- Holds the inner end of the pin at a lift actuator's rear eye. A side plate holds the outer end.
- Datum: the pin axis, 8 mm in diameter, lying across the machine.
- A frame rail runs lengthwise below, its top 37 mm under the axis and 50 mm deep. Its inner face is vertical. The eye's near face stands 0.5 mm outboard of that face's plane.
- Load: half the actuator's 1,800 N peak, so 900 N lengthwise, both ways.
- The actuator points forward and tilts between 1° and 4° upward. Its gear housing has screw heads 12 mm ahead of the axis, 14 to 20 mm below its centreline, crossing the plane just inside the rail's face.
- A moving rod passes 11 mm inside the rail's face.
- Outdoors, wet. 1,200 a year.

A flat plate lapped on the rail's inner face puts the hole beside the eye without a bend or spacer. It is 4 mm S235, laser cut, and leaves 7 mm to the moving rod for the pin's end.

The eye has a 12 mm radius round an 8.3 mm hole. From there the plate widens to a 42 mm foot, 67 mm below the pin, so it laps the rail by 30 mm for welding.

The widening goes backward. The front edge leans away from the actuator, from 12 mm ahead of the axis at the eye to 8 mm at the foot, and so clears the housing's screws by about 1 mm at the flattest tilt.

Bending is greatest at the rail's top, where the plate is 35 mm wide: 900 × 37 / (4 × 35² / 6) = 41 MPa. The pin bears 900 / (8 × 4) = 28 MPa.

The part in build123d (millimetres):

```python
"""Actuator lug, drawn lying flat: the pin axis is Z, with z = 0 at mid-thickness; on the machine +X points backward and +Y up."""

from math import acos, atan2, cos, dist, pi, sin
from build123d import *

BEAM_T = 4
RAIL_Z = 291
PIN_D = 8
PIN_PLAY = 0.3
EYE_Z = 353
EAR_R = 12
EYE_LUG_FOOT = (-4, 30)  # its front edge leans back from the gear housing's screws


def spans(wheels):
    """The direction in which each straight run of a belt faces; wheels are (x, y, r), counter-clockwise."""
    return [atan2(b[1] - a[1], b[0] - a[0]) - acos((a[2] - b[2]) / dist(a[:2], b[:2])) for a, b in zip(wheels, wheels[1:] + wheels[:1])]


def wrapped(wheels, grow=0, plane=Plane.XY):
    """The outline of a band laid round wheels."""
    def on(wheel, angle):
        return wheel[0] + (wheel[2] + grow) * cos(angle), wheel[1] + (wheel[2] + grow) * sin(angle)
    angles = spans(wheels)
    with BuildSketch(plane) as sketch:
        with BuildLine():
            for k, wheel in enumerate(wheels):
                wrap = (angles[k] - angles[k - 1]) % (2 * pi)
                ThreePointArc(on(wheel, angles[k - 1]), on(wheel, angles[k] - wrap / 2), on(wheel, angles[k]))
                Line(on(wheel, angles[k]), on(wheels[(k + 1) % len(wheels)], angles[k]))
        make_face()
    return sketch.sketch


drop = EYE_Z - RAIL_Z + 5
with BuildPart() as part:
    extrude(wrapped([(0, 0, EAR_R), *[(y, 4 - drop, 4) for y in EYE_LUG_FOOT]]), BEAM_T / 2, both=True)
    Hole((PIN_D + PIN_PLAY) / 2)

result = part.part
```
